A robot vacuum's small blower has a case in two halves; this is the upper one. Positions are from the fan's axis, and heights from the joint between the halves.

- The lower half's passage is a spiral of four arcs with radii 33, 30.6, 28.2 and 25.8 mm, opening to the rear 51 mm from the axis.
- The impeller is 48 mm across, turns at 10,000 rpm, and its blades end at height 3.9. Its hub, 5.4 mm across, ends at 4.3.
- Air enters from above through a 29 mm tube. A sponge ring 3 mm wide round it needs a flat face at height 6.1.
- Two 1.8 mm pegs rise 2 mm from the lower half at (-33, 0) and (32, -38). Screws of 2.2 mm pass at (25.1, 27.9), (-24.7, 24.7) and (-23, -23).
- With the dust bin out, fingers must be kept off the blades.

The sponge's face at 6.1 mm and the blades at 3.9 leave 2.2 mm. I give 1.4 to the roof and 0.8 to running clearance; a wider gap would let more air slip back over the blades.

The cover is moulded in ABS and parts at the flange. Its walls continue the lower half's spiral, and its rear stays open for the exhaust. The flange is 1.5 mm thick and has ears only where pegs and screws come through.

The finger guard is part of the roof, so it adds no piece. Eight slanting bars, 1.2 mm wide, cross the 29 mm inlet to a small ring. The ring's middle is open, 9.2 mm across, so it stands clear of the hub, which rises above the blades to within 0.4 mm of the roof's underside.

A second ring, 19.3 mm across inside and 21.7 mm outside, crosses the bars to keep fingers off the blades. Without it, a 6.6 mm disc passes between two bars, so a small child's finger goes through, and the blades run only 2.2 mm below the upper face. The ring leaves gaps 3.65 mm wide on either side of it; for openings up to 4 mm, ISO 13857 asks for 2 mm to the moving part. The 9.2 mm middle can stay open: a fingertip there meets only the hub's smooth end, with a gap of 1.9 mm round it, and the blades begin 10.4 mm from the axis.

The part in FreeCAD (millimetres):

```python
"""Scroll cover. The joint between the halves lies at z = 23, and the fan's axis is the z axis."""

import FreeCAD as App
import Part
from FreeCAD import Vector
from math import cos, radians, sin, tan

THIN = 1.5                  # inner mouldings
DRAFT = 1
SMALL_HOLE = 2.5


def polar(r, angle):
    return Vector(r * cos(radians(angle)), r * sin(radians(angle)), 0)


CASE_WALL = 1.4
PEG_D = 2
DECK = 29.1                                 # the sponge's face, 6.1 above the joint
FAN_EYE = 29
SCROLL_R = 33
SCROLL_STEP = 2.4
SCROLL_SPLIT = 23
SCROLL_END = -51
SCROLL_SCREWS = [polar(37.5, 48), polar(35, 135), polar(32.5, 225)]
SCROLL_PEGS = [Vector(-33, 0, 0), Vector(32, -38, 0)]


def disc(d, start, height, place=Vector(0, 0, 0)):
    return Part.makeCylinder(d / 2, height, place + Vector(0, 0, start))


def ear(d, place, toward):
    """A round ear at the place, tied to the outline."""
    a, b = place + Vector(0, 0, SCROLL_SPLIT), toward + Vector(0, 0, SCROLL_SPLIT)
    along = (b - a).normalize() * (d / 2)
    across = Vector(-along.y, along.x, 0)
    outline = Part.Wire([
        Part.LineSegment(a - across, b - across).toShape(),
        Part.Arc(b - across, b + along, b + across).toShape(),
        Part.LineSegment(b + across, a + across).toShape(),
        Part.Arc(a + across, a - along, a - across).toShape(),
    ])
    return Part.Face(outline).extrude(Vector(0, 0, THIN))


def scroll(grow, z, end=SCROLL_END):
    """A four-centre spiral with its tongue and exhaust duct."""
    h = SCROLL_STEP / 2
    start = at = Vector(h + SCROLL_R + grow, -h, z)
    heading = 90
    arcs = [(SCROLL_R - k * SCROLL_STEP + grow, turn) for k, turn in enumerate((90, 90, 90, 35))]
    arcs.append((2.5 - grow, -176))
    edges = []
    for r, turn in arcs:
        side = 90 if turn > 0 else -90
        centre = at + polar(r, heading + side)
        middle = centre + polar(r, heading - side + turn / 2)
        to = centre + polar(r, heading - side + turn)
        edges.append(Part.Arc(at, middle, to).toShape())
        at, heading = to, heading + turn
    left = at + polar((end - at.y) / sin(radians(heading)), heading)
    right = Vector(start.x + (end - start.y) * tan(radians(9)), end, z)
    for a, b in ((at, left), (left, right), (right, start)):
        edges.append(Part.LineSegment(a, b).toShape())
    return Part.Wire(edges)


def drafted(grow, start, end, duct_end=SCROLL_END):
    """The scroll from start to end, narrowing by the draft."""
    inset = (end - start) * tan(radians(DRAFT))
    return Part.makeLoft([scroll(grow, start, duct_end), scroll(grow - inset, end, duct_end + inset)], True, True)


def scroll_room(end):
    return drafted(0, SCROLL_SPLIT, end, SCROLL_END - 6)


def scroll_flange():
    plate = Part.Face(scroll(CASE_WALL, SCROLL_SPLIT)).extrude(Vector(0, 0, THIN))
    ears = [ear(6, p, p * 0.85) for p in SCROLL_SCREWS]
    ears += [ear(4.4, p, Vector(p.x * 0.88, p.y, 0)) for p in SCROLL_PEGS]
    return plate.multiFuse(ears).removeSplitter()


roof = DECK - CASE_WALL
cover = drafted(CASE_WALL, SCROLL_SPLIT + THIN, DECK)
cover = cover.fuse(scroll_flange()).removeSplitter()
cover = cover.cut(scroll_room(roof))

# guarded inlet; the outer of its two rings keeps the gaps under 4 mm
bar = Part.makeBox(13, 1.2, CASE_WALL, Vector(-6.5, -0.6, roof))
bars = [bar.rotated(Vector(0, 0, 0), Vector(0, 0, 1), a + 25).translated(polar(10, a)) for a in range(0, 360, 45)]
inlet = disc(FAN_EYE, roof, CASE_WALL).cut(disc(2 * 10.85, roof, CASE_WALL))
inlet = inlet.fuse(disc(2 * 9.65, roof, CASE_WALL))
inlet = inlet.cut(bars)
inlet = inlet.cut(disc(2 * 6, roof, CASE_WALL))
inlet = inlet.fuse(disc(2 * 4.6, roof, CASE_WALL))
cover = cover.cut(inlet)

holes = [disc(SMALL_HOLE, SCROLL_SPLIT, THIN, p) for p in SCROLL_SCREWS]
holes += [disc(PEG_D, SCROLL_SPLIT, THIN, p) for p in SCROLL_PEGS]
cover = cover.cut(holes)

result = cover.removeSplitter()
Part.show(result)
```
